Cover wanted for a rotating 24 GHz radar under a crop-spraying drone. The radar looks out sideways and down through it.

Heights are measured down from the underside of the aluminium plate that carries the radar. The plate is 142 mm across, with a round spigot of 136.2 mm that reaches down 13 mm and can be drilled to suit you. A foam gasket, 2 mm when squeezed, lies between the plate and your rim. The antenna sweeps a cylinder 109 mm in diameter from 34 to 98 mm. The ground is at 160 mm when the machine stands, and we want 40 mm left free.

It meets flying grit, spray mixture and a hose every evening, and no water may reach the antenna. 20,000 a year.

Metal is out, since the radar must see through the wall, and grit asks for a tough plastic. I choose polycarbonate, moulded as one cup from a sprue in the floor, so the sides have no weld line in the beam.

The cup is 143 mm across at the top and ends 113 mm below the plate, which leaves 47 mm to the ground. The antenna has about 12 mm of air at its sides and 11.5 mm beneath. The sides are 2.5 mm thick with 1° of draft, the floor is 3.5 mm over its middle 103 mm, and a 14 mm radius at the bottom sheds knocks.

A slightly thicker band, 12 mm tall, stiffens the rim. Four screws go sideways through it into the spigot, so no hole passes through the gasket. But past a bare screw head the hose can drive water through the 3.2 mm holes to the antenna. So each 2.9 mm tapping screw has a rubber-faced sealing washer under its head, of 3 mm bore, 7 mm across and 1.5 mm thick. The washer lifts the head, so I take screws 13 mm long instead of 9.5 mm, which keep their full thread in the spigot. They sit 26 mm above the antenna.

Half a wave in polycarbonate is about 3.7 mm, so the 2.5 mm sides throw back about 18% of the power that meets them squarely, and the 3.5 mm floor about 1%. That, the plastic's resistance to spray mixtures and the tightness of the screw holes, which lie inside the seal, have to be tested.

The part in CadQuery (millimetres):

```python
"""Radome. Z runs up from the ground; the underside of the plate that carries the radar is at Z = 160."""

from math import radians, tan
import cadquery as cq

DRAFT = 1
RADAR_D, RADAR_FLOOR, RADAR_TOP, RADOME_T, RADOME_BAND = 142, 48, 163, 2.5, 12
RADOME_SCREW_Z = 152
GASKET_T = 2


def slope(angle):
    return tan(radians(angle))


def peg(z, diameter, length, draft=0):
    """A round boss that hangs from a height and narrows downwards."""
    return (
        cq.Workplane("XZ")
        .polyline([(0, z), (diameter / 2, z), (diameter / 2 - length * slope(draft), z - length), (0, z - length)])
        .close()
        .revolve(360, (0, 0, 0), (0, 1, 0))
    )


drilled = True

top = RADAR_TOP - 3 - GASKET_T
room = (
    peg(top, RADAR_D - 2 * RADOME_T, top - RADAR_FLOOR - RADOME_T, DRAFT)
    .faces("<Z").edges().fillet(14 - RADOME_T)
)
dome = (
    peg(top, RADAR_D, top - RADAR_FLOOR, DRAFT)
    .faces("<Z").edges().fillet(14)
    .union(peg(top, RADAR_D + 1, RADOME_BAND, DRAFT))
    .union(peg(RADAR_FLOOR, RADAR_D - 36, 1, 60))
    .cut(room)
)
if drilled:
    # a sealing washer under each screw's head closes these
    drill = cq.Workplane("YZ", origin=(0, 0, RADOME_SCREW_Z)).circle(3.2 / 2).extrude(RADAR_D, both=True)
    for angle in (45, 135):
        dome = dome.cut(drill.rotate((0, 0, 0), (0, 0, 1), angle))

result = dome
```
